Between the port flap's inboard end and the fuselage there is a gap in the wing's trailing edge, with the flap's crank turning in it. We want a fixed piece that continues the wing's shape and hides the crank. 12 a year.

Datum: hinge axis at the flap's end; distances run inboard. A wing rib's face lies at 5.2 mm and is the only thing to fasten to. The fuselage's curved side leans away upward: at the hinge it is about 47 mm away at the wing's lower face, 60 mm at the axis and 76 mm at the upper face, and at the trailing edge 74 mm; it must not be touched. The wing is 50 mm deep at the hinge and tapers to a thin edge 149 mm aft. Its skin ends 12 mm ahead.

Crank and links sweep a radius of 16 mm round the hinge, out to 25 mm. Their screws are drawn inboard, which needs room to 44 mm. Only air loads, in sun and rain.

One side meets a flat rib, the other a curved fuselage, and the inside has to clear a mechanism. Printing in PA12 powder gives all three without a tool, which suits 12 a year.

The outside is the wing's own wedge, from 11.5 mm ahead of the hinge to the trailing edge, which is left 1.6 mm thick so that it doesn't chip. The inboard face follows the fuselage at a 1.5 mm gap, so the two never rub.

Round the hinge is a pocket of 16.6 mm radius, open to the front and toward the rib. That clears the 16 mm sweep. It runs to 44 mm, so the link screws can be drawn with the piece in place, and leaves about 8 mm of nylon above and below.

Behind the pocket a hollow of 56 x 18 mm saves mass. It opens toward the fuselage, where nobody sees it and loose powder can leave. The flat face next to the rib, closed except for the pocket, takes the glue.

The part in build123d (millimetres):

```python
"""Root fillet port."""

import math
from bisect import bisect
from functools import cache
from typing import NamedTuple
from build123d import *

PORT = 1
X, Y, Z = Vector(1, 0, 0), Vector(0, 1, 0), Vector(0, 0, 1)
LOW = (Align.CENTER, Align.CENTER, Align.MIN)


def leaning(origin, angle):
    """A frame whose y rises aft by the angle; its z leans forward as much."""
    return Plane(origin, x_dir=X, z_dir=Z.rotate(Axis.X, angle))


FOIL_WALL = 0.6
BOND = 0.15
DRAFT = math.tan(math.radians(1.5))  # of the halves at their parting
PLATE = 4
HULL_ROWS = [
    (0, 1, 693, 695, 694, 0, 2),
    (15, 36, 662, 731, 695, 0.05, 2),
    (60, 73, 641, 787, 699, 0.12, 2.1),
    (160, 126, 629, 860, 714, 0.2, 2.3),
    (350, 195, 627, 967, 750, 0.26, 2.6),
    (620, 252, 641, 1083, 797, 0.27, 2.8),
    (950, 292, 665, 1210, 852, 0.24, 2.9),
    (1300, 315, 695, 1328, 911, 0.18, 2.9),
    (1700, 325, 730, 1436, 974, 0.08, 2.9),
    (2100, 326, 761, 1502, 1034, 0, 2.8),
    (2500, 315, 795, 1537, 1098, -0.08, 2.7),
    (2800, 294, 852, 1552, 1165, -0.1, 2.4),
    (3050, 260, 958, 1560, 1248, -0.1, 2.2),
    (3250, 200, 1112, 1564, 1345, -0.06, 2),
    (3440, 102, 1354, 1562, 1458, 0, 2),
]
WING = leaning((0, 2200, 1400), 7.5)
ROOT_X, KINK_X, TIP_X = 245, 1155, 3470
WING_ROWS = [(ROOT_X, -352, 229, 377, -31, 55, 25, 16), (KINK_X, -389, 182, 380, 39, 58, 29, 16), (TIP_X, -28, 330, 436, -125, 32, 18, 7)]
TIP_RAKE = 170, 15  # the leading edge starts to curve so far inboard of the tip's seam, and is so far back there
COVE, BLUNT = 12, 5  # the fixed skin ends so far ahead of a hinge; so much is trimmed off a sharp trailing edge
INNER_FLAP_X, OUTER_FLAP_X = (292, 1109), (1216, 2170)
CANT = 15.5
FIN = Plane((KINK_X + 4, 4125, 1598), x_dir=Z.rotate(Axis.Y, -CANT), z_dir=-X.rotate(Axis.Y, -CANT))  # x up the fin, y aft, z inboard
FIN_SWEEP, FIN_HINGE, RUDDER_CHORD = 21, 618, 131
FIN_ROWS = [(-173, 335, 22, 18), (0, 0, 42, 18), (648, 704, 19, 15)]  # height, leading edge, half thickness, the same at the hinge
RUDDER_GAP = 7.5
TAIL_Z, TAIL_NOSE, TAIL_HINGE, TAIL_END, TAIL_THICK = 1620, 4238, 4700, 4843, (36, 18)
ELEVATOR_X = (54, 1104)
ELEVATOR_SKEW = 10
RIB_AT = 1.2
CRANK_ROOM = (16.6, 27)
SCREW_ROOM = 14, 44  # to draw a link screw: width, and how far from the surface's end
SERVO_AT = 66


def smooth(rows):
    """The natural cubic spline through rows (t, values...), as a function of t."""
    ts, columns = [r[0] for r in rows], []
    for values in list(zip(*rows))[1:]:
        gain, bend = [0] * len(ts), [0] * len(ts)
        for k in range(1, len(ts) - 1):
            before, after = ts[k] - ts[k - 1], ts[k + 1] - ts[k]
            pivot = 2 * (before + after) - before * gain[k - 1]
            turn = 6 * ((values[k + 1] - values[k]) / after - (values[k] - values[k - 1]) / before)
            gain[k], bend[k] = after / pivot, (turn - before * bend[k - 1]) / pivot
        for k in range(len(ts) - 2, 0, -1):
            bend[k] -= gain[k] * bend[k + 1]
        columns.append((values, bend))

    def at(t):
        k = min(max(bisect(ts, t) - 1, 0), len(ts) - 2)
        h = ts[k + 1] - ts[k]
        q = (t - ts[k]) / h
        p = 1 - q
        return [p * v[k] + q * v[k + 1] + ((p**3 - p) * m[k] + (q**3 - q) * m[k + 1]) * h * h / 6 for v, m in columns]

    return at


def straight(rows, t):
    """The values at t on straight lines between rows (t, values...)."""
    k = min(max(bisect([r[0] for r in rows], t) - 1, 0), len(rows) - 2)
    q = (t - rows[k][0]) / (rows[k + 1][0] - rows[k][0])
    return [u + (v - u) * q for u, v in zip(rows[k][1:], rows[k + 1][1:])]


def spread(a, b, count):
    return [a + (b - a) * k / (count - 1) for k in range(count)]


def normal(surface, a, b):
    return (surface(a + 0.01, b) - surface(a - 0.01, b)).cross(surface(a, b + 1e-4) - surface(a, b - 1e-4)).normalized()


def under(surface, depth):
    """The surface that lies so deep under this one."""
    return lambda a, b: surface(a, b) - normal(surface, a, b) * depth


def spline(points):
    return Edge.make_spline([Vector(p) for p in points], parameters=list(range(len(points))))


def outline(*runs):
    """A flat face: each run is a point, or a list of points on a curve; straight lines join them."""
    runs = [[Vector(p) for p in run] if isinstance(run, list) else [Vector(run)] for run in runs]
    edges = []
    for run, following in zip(runs, runs[1:] + runs[:1]):
        edges += [Edge.make_spline(run)] if len(run) > 1 else []
        edges += [Edge.make_line(run[-1], following[0])] if (run[-1] - following[0]).length > 1e-5 else []
    face = Face(Wire(edges))
    return face if face.normal_at().Z > 0 else -face


def half_body(surface, stations, depth=0.0, foot=1.0, ruled=False, marks=41):
    """The solid under a surface (a along x; b from rim to rim over +z), so deep under it, on a foot below z = 0."""
    rings, inner = [], under(surface, depth)
    for a in stations:
        points = [inner(a, b) for b in spread(0, 1, marks)]
        across = surface(a, 1) - surface(a, 0)
        across = Vector(across.X, across.Y, 0).normalized()
        if a in (stations[0], stations[-1]):
            face = across.cross(Z)
            runs = [(surface(a + 0.01, b) - surface(a - 0.01, b)).normalized() for b in spread(0, 1, marks)]
            level = surface(a, 0).dot(face)
            if min(abs(run.dot(face)) for run in runs) < 0.25:  # a closed end
                runs, level = [face] * marks, points[marks // 2].dot(face)
            points = [p + run * ((level - p.dot(face)) / run.dot(face)) for p, run in zip(points, runs)]
        last, first = (p - Z * (p.Z + foot) + across * (way * 0.08 * (p.Z + foot)) for p, way in ((points[-1], 1), (points[0], -1)))
        rings.append(Wire([spline(points), Edge.make_line(points[-1], last), Edge.make_line(last, first), Edge.make_line(first, points[0])]))
    return Solid.make_loft(rings, ruled)


def world(plane, x, y=0.0, z=0.0):
    x, y, z = x if isinstance(x, (Vector, tuple)) else (x, y, z)
    return plane.origin + plane.x_dir * x + plane.y_dir * y + plane.z_dir * z


def within(plane, origin=(0, 0, 0), x_dir=X, z_dir=Z):
    """A frame given in another frame's coordinates."""
    return Plane(world(plane, Vector(origin)), x_dir=world(plane, Vector(x_dir)) - plane.origin, z_dir=world(plane, Vector(z_dir)) - plane.origin)


def oval(angle, power):
    """Sine and cosine stretched onto a superellipse."""
    s, c = math.sin(angle), math.cos(angle)
    k = (abs(s) ** power + abs(c) ** power) ** (-1 / power)
    return s * k, c * k


def oblong(x, y, wide, high, radius=0.0, angle=0.0):
    with BuildSketch() as sketch, Locations((x, y)):
        RectangleRounded(wide, high, radius, rotation=angle) if radius else Rectangle(wide, high, rotation=angle)
    return sketch.sketch.face()


def plate(face, thick, holes=(), windows=(), keep=None):
    """A flat piece about z = 0: its outline, what of it is kept, windows, and holes (x, y, d)."""
    with BuildPart() as piece:
        with BuildSketch():
            add(face)
            if keep:
                add(keep, mode=Mode.INTERSECT)
            for window in windows:
                add(window, mode=Mode.SUBTRACT)
        extrude(amount=thick / 2, both=True)
        for x, y, d in holes:
            with Locations((x, y)):
                Hole(d / 2)
    return piece.part


def seen_from(plane, shape):
    """A shape of the aircraft's frame, in the plane's coordinates."""
    return plane.location.inverse() * shape


HULL = Plane((0, 0, 0), x_dir=Y, z_dir=X)  # the port half's frame: x aft, y up, z outward
hull_rows = smooth([(math.sqrt(r[0]), *r[1:]) for r in HULL_ROWS])


def hull(y, b):
    """The fuselage in the port half's frame; b runs from the belly (0) to the crown (1)."""
    wide, belly, crown, mid, narrow, full = hull_rows(math.sqrt(max(y, 0)))
    out, down = oval(math.pi * b, full if b < 0.5 else 2)
    out *= wide * (1 - narrow * down**2 * (b > 0.5))
    return Vector(y, mid - down * ((mid - belly if b < 0.5 else crown - mid) - DRAFT * out), out)


def stations(start, end):
    return spread(start, end, max(round((end - start) / 70), 4) + 1)


@cache
def hull_solids(start, end, depth):
    """Both halves of the solid fuselage between two stations, so deep under its skin."""
    half = HULL.location * half_body(hull, stations(start, end), depth, abs(depth) + 1)
    return [half, half.mirror(Plane.YZ)]


def profile(t, thick, hinge, camber=0.0, side=1):
    """Height of an aerofoil at the fraction t of the way from its nose to its hinge (NACA four-digit, hinge at 77%)."""
    naca = lambda x: 10 * (0.2969 * math.sqrt(x) - 0.126 * x - 0.3516 * x**2 + 0.2843 * x**3 - 0.1015 * x**4)
    return side * (thick * naca(0.77 * t) + (hinge - thick * naca(0.77)) * t**3) + camber * 6.75 * t * (1 - t) ** 2


class Foil:
    """A fixed surface in the frame of its hinge: x along the hinge, y aft, z up.
    rows: place on the hinge, length ahead of it, chord behind it, half thickness, the same at the hinge, camber.
    rake: over what length at the outer end the nose curves back, and how far."""

    def __init__(self, plane, rows, sweep=0.0, rake=(1, 0)):
        self.plane, self.rows, self.rake = plane, rows, rake
        self.chord = Vector(math.sin(math.radians(sweep)), math.cos(math.radians(sweep)))

    def point(self, s, b):
        """b runs from the lower hinge edge (-1) round the nose (0) to the upper (1)."""
        ahead, _, thick, hinge, camber = straight(self.rows, s)
        ahead -= self.rake[1] * max(0, 1 + (s - ahead * self.chord.X - self.rows[-1][0]) / self.rake[0]) ** 3
        return X * s - self.chord * (ahead * (1 - b * b)) + Z * profile(b * b, thick, hinge, camber, math.copysign(1, b))

    def half(self, face):
        """The upper (1) or lower (-1) skin, each over +z."""
        return lambda s, b: (lambda p: Vector(p.X, p.Y, p.Z * face))(self.point(s, b * face))

    def inside(self, depth=FOIL_WALL + BOND):
        inner = under(self.point, depth)
        return lambda s, b: world(self.plane, inner(s, b))

    def station(self, x):
        """The place on the hinge that lies so far from the centre line."""
        return (x - self.plane.origin.X) / self.plane.x_dir.X

    def radius(self, s):
        return straight(self.rows, s)[3]

    def tail(self, s):
        return straight(self.rows, s)[1] * self.chord.Y

    def moving(self, s, b):
        """Half of the control surface behind it: a round nose and a wedge."""
        r, tail = self.radius(s), self.tail(s) + BLUNT
        arc = r * (math.pi - math.acos(r / tail))
        flank = math.sqrt(tail**2 - r**2)
        run = (arc + flank) * (0.45 * b + 0.55 * b**3)
        turn, past = min(run, arc) / r, max(run - arc, 0)
        lean = DRAFT * r * math.sin(turn) * max(0, math.cos(turn))
        return Vector(s, -r * math.cos(turn) + past * math.sin(turn) + lean, r * math.sin(turn) + past * math.cos(turn))

    def hinge(self, s, way):
        """The frame at a surface's end: z along the hinge and out of the surface, x forward."""
        return within(self.plane, (s, 0, 0), -Y, X * way)


def wing_panel(inner, outer, **words):
    a, b = (Vector(row[0], row[2], row[4]) for row in (inner, outer))
    plane = within(WING, a, b - a, (b - a).cross(Y))
    rows = [(s, r[2] - r[1], r[3] - r[2], *r[5:]) for s, r in ((0, inner), ((b - a).length, outer))]
    return Foil(plane, rows, math.degrees(math.asin((b - a).normalized().Y)), **words)


def fin_foil():
    sweep = math.radians(FIN_SWEEP)
    rows = [(h / math.cos(sweep), FIN_HINGE + h * math.tan(sweep) - nose, RUDDER_CHORD, thick, hinge, 0) for h, nose, thick, hinge in FIN_ROWS]
    return Foil(within(FIN, (0, FIN_HINGE, 0), (math.cos(sweep), math.sin(sweep), 0)), rows, FIN_SWEEP)


INNER, OUTER, FIN_FOIL = wing_panel(*WING_ROWS[:2]), wing_panel(*WING_ROWS[1:], rake=TIP_RAKE), fin_foil()
TAIL = Foil(Plane((0, TAIL_HINGE, TAIL_Z)), [(s, TAIL_HINGE - TAIL_NOSE, TAIL_END - TAIL_HINGE, *TAIL_THICK, 0) for s in (0, KINK_X)])


class Surface(NamedTuple):
    """Between its hinges on a foil. Each end: place of the hub, how far the skin stands back, its skew, whether its rib has a tail."""

    foil: Foil
    ends: tuple
    driven: int
    throw: tuple
    spar: float


TIP_S = OUTER.rows[1][0]
INNER_SKEW, OUTER_SKEW = (math.degrees(math.asin(f.chord.X)) for f in (INNER, OUTER))
MID_S = OUTER.station(OUTER_FLAP_X[1])
RIB_END = RIB_AT + PLATE
SURFACES = {
    "inner flap": Surface(INNER, ((INNER.station(INNER_FLAP_X[0]), 0, 0, True), (INNER.station(INNER_FLAP_X[1]), 2.5, INNER_SKEW, False)), 0, (0, 35), 36),
    "outer flap": Surface(OUTER, ((OUTER.station(OUTER_FLAP_X[0]), 2.5, OUTER_SKEW, False), (MID_S, 0, 0, True)), 0, (0, 35), 36),
    "aileron": Surface(OUTER, ((MID_S + 2 * RIB_END + BOND, 0, 0, True), (TIP_S - RIB_END, 0, 0, True)), 1, (-20, 20), 36),
    "elevator": Surface(TAIL, ((ELEVATOR_X[0], 0, 0, True), (ELEVATOR_X[1], 4, -ELEVATOR_SKEW, False)), 0, (-35, 25), 26),
    "rudder": Surface(FIN_FOIL, ((FIN_FOIL.rows[0][0] + RUDDER_GAP - 8, 8, FIN_SWEEP, False), (FIN_FOIL.rows[2][0] - RUDDER_GAP + 3, 3, FIN_SWEEP, False)), 0, (-25, 25), 26),
}


def lever(length, first, second):
    """Two round ends with straight flanks, along x."""
    lean = (first - second) / length
    a, b = (Vector(x + r * lean, r * math.sqrt(1 - lean**2)) for x, r in ((0, first), (length, second)))
    with BuildSketch() as sketch:
        with BuildLine():
            Line(a, b)
            ThreePointArc(b, (length + second, 0), (b.X, -b.Y))
            Line((b.X, -b.Y), (a.X, -a.Y))
            ThreePointArc((a.X, -a.Y), (-first, 0), a)
        make_face()
    return sketch.sketch.face()


def crank_room(start, end, low=CRANK_ROOM[0]):
    """Round a surface's cranks, links and servo screws, in its hinge's frame; the cranks point to +y."""
    high = CRANK_ROOM[0]
    return Pos(0, 0, (start + end) / 2) * plate(lever(SERVO_AT + 46, high, high), end - start, keep=oblong(0, 50 - low, 400, 100))


def wedge(foil, s):
    """The fixed tail of a section, in a hinge's frame."""
    r, tail = foil.radius(s), foil.tail(s)
    return outline((COVE - 0.5, r + 1.2), (0, r), (-tail, 0.8), (-tail, -0.8), (0, -r), (COVE - 0.5, -r - 1.2))


ROOT_HINGE = INNER.hinge(SURFACES["inner flap"].ends[0][0], -1)


@cache
def root_fillet():
    pocket = crank_room(0, SCREW_ROOM[1])
    with BuildPart() as stub:
        extrude(Pos(0, 0, RIB_END + BOND) * wedge(INNER, 30), 120, dir=Z)
        add(pocket, mode=Mode.SUBTRACT)
        add(seen_from(ROOT_HINGE, hull_solids(2340, 2660, -1.5)[0]), mode=Mode.SUBTRACT)
        with Locations((-52, 0, RIB_END + 3)):
            Box(56, 18, 120, align=LOW, mode=Mode.SUBTRACT)
    return stub.part


hand = PORT
shape = root_fillet()
hand = hand

with BuildPart() as piece:
    add(shape if hand > 0 else shape.mirror(Plane.XZ))

result = piece.part
```
